Job: carry a torque motor's magnet ring on the shaft of a robot's shoulder. The axis reverses all day, so inertia counts. Datum: the shaft's shoulder, 39 across.

- Shaft: 32 mm seat behind the shoulder, with a 10 × 8 × 20 key, 3 proud. A spacer clamps the part against the shoulder from 24 behind it.
- Magnet ring: steel back, bore 106, 118.4 outside, 42 long, its middle level with the shoulder. It is bonded on.
- A clamping ring, bore 84, secures the magnets' rear end with six M4 screws on 95.
- Stator: bore 120 around the magnets.
- Torque: 30 N m peak, 40 N m when the arm hits its stop.
- Up to 80 °C, 180 a year.

Magnet seat and shaft bore must be true to each other, or the small air gap varies. Both are turned in one chucking, in 6061 for low inertia; the magnet ring brings its own steel back.

The magnets straddle the shaft's shoulder, so the front is hollowed 96 wide and 25 deep. What stays is a rim 5 thick under the magnets and a 24 mm web on the shaft. Six 18 mm holes take about 100 g out of the web, and the keyway lies between two of them.

A collar of 113 stops the magnet ring in front. The seat behind it is 105.94, and ends 0.1 short of the ring, so that the clamping ring presses on the magnets' back and not on the carrier. A short pilot of 83.9 centres that clamping ring.

At 40 N m the key carries 2.5 kN on 3 × 10 mm, or 83 MPa, which 6061 bears. The bond sees about 0.05 MPa.

The model, in CadQuery:

```python
"""Rotor carrier. z = 0 is its front face, and z runs to the rear; the shaft's shoulder lies at z = 25."""

import cadquery as cq

PITCH = {1.6: 0.35, 3: 0.5, 4: 0.7, 5: 0.8, 6: 1, 7: 0.5, 8: 1.25, 10: 1.5, 30: 1.5}
RUN_OUT = 2.5  # pitches drilled beyond a blind thread
LEAD = 0.5  # lead-in chamfer
ROTOR_BORE = 106
ROTOR_L = 42
CARRIER_BORE, CARRIER_RIM_D, CARRIER_RIM_L, CARRIER_PILOT_D, CARRIER_PILOT_L = 32, 113, 4, 84, 3
CARRIER_RECESS_D, CARRIER_RECESS_L = 96, 25
CARRIER_HOLE_D, CARRIER_HOLE_PCD, CARRIER_THREAD = 18, 60, 10
CARRIER_L = CARRIER_RIM_L + ROTOR_L + CARRIER_PILOT_L
LOCK_PCD = 95
ROTOR_KEY = (10, 8, 20, 5)
KEYWAY_ROOM = 0.3


def bore(z, pcd, start, d, depth):
    """Six holes on a pitch circle, down from a face at z."""
    return (
        cq.Workplane("XY", origin=(0, 0, z))
        .polarArray(pcd / 2, start, 360, 6)
        .circle(d / 2)
        .extrude(-depth)
    )


def keyway_top(key, shaft_d):
    return shaft_d / 2 - key[3] + key[1] + KEYWAY_ROOM


CARRIER_STEP = CARRIER_RIM_L + ROTOR_L - 0.1  # short of the magnet ring, so that the locking ring clamps it


def rotor_carrier_section():
    """The half section of the turned piece, with its lead-in chamfers."""
    recess_r = CARRIER_RECESS_D / 2
    rim_r = CARRIER_RIM_D / 2
    seat_r = (ROTOR_BORE - 0.06) / 2
    pilot_r = (CARRIER_PILOT_D - 0.1) / 2
    bore_r = CARRIER_BORE / 2
    return cq.Workplane("XZ").polyline([
        (recess_r, LEAD), (recess_r + LEAD, 0),
        (rim_r - LEAD, 0), (rim_r, LEAD),
        (rim_r, CARRIER_RIM_L), (seat_r, CARRIER_RIM_L),
        (seat_r, CARRIER_STEP - LEAD), (seat_r - LEAD, CARRIER_STEP),
        (pilot_r, CARRIER_STEP),
        (pilot_r, CARRIER_L - LEAD), (pilot_r - LEAD, CARRIER_L),
        (bore_r + LEAD, CARRIER_L), (bore_r, CARRIER_L - LEAD),
        (bore_r, CARRIER_RECESS_L + LEAD), (bore_r + LEAD, CARRIER_RECESS_L),
        (recess_r, CARRIER_RECESS_L),
    ]).close()


carrier = rotor_carrier_section().revolve(360, (0, 0, 0), (0, 1, 0))
carrier = carrier.cut(bore(CARRIER_L, CARRIER_HOLE_PCD, 30, CARRIER_HOLE_D, CARRIER_L))
carrier = carrier.cut(bore(CARRIER_STEP, LOCK_PCD, 0, 4, CARRIER_THREAD))
carrier = carrier.cut(bore(CARRIER_STEP, LOCK_PCD, 0, 4 - PITCH[4], CARRIER_THREAD + RUN_OUT * PITCH[4]))
carrier = carrier.cut(
    cq.Workplane("XY").box(keyway_top(ROTOR_KEY, CARRIER_BORE), ROTOR_KEY[0], CARRIER_L, centered=(False, True, False))
)

result = carrier
```
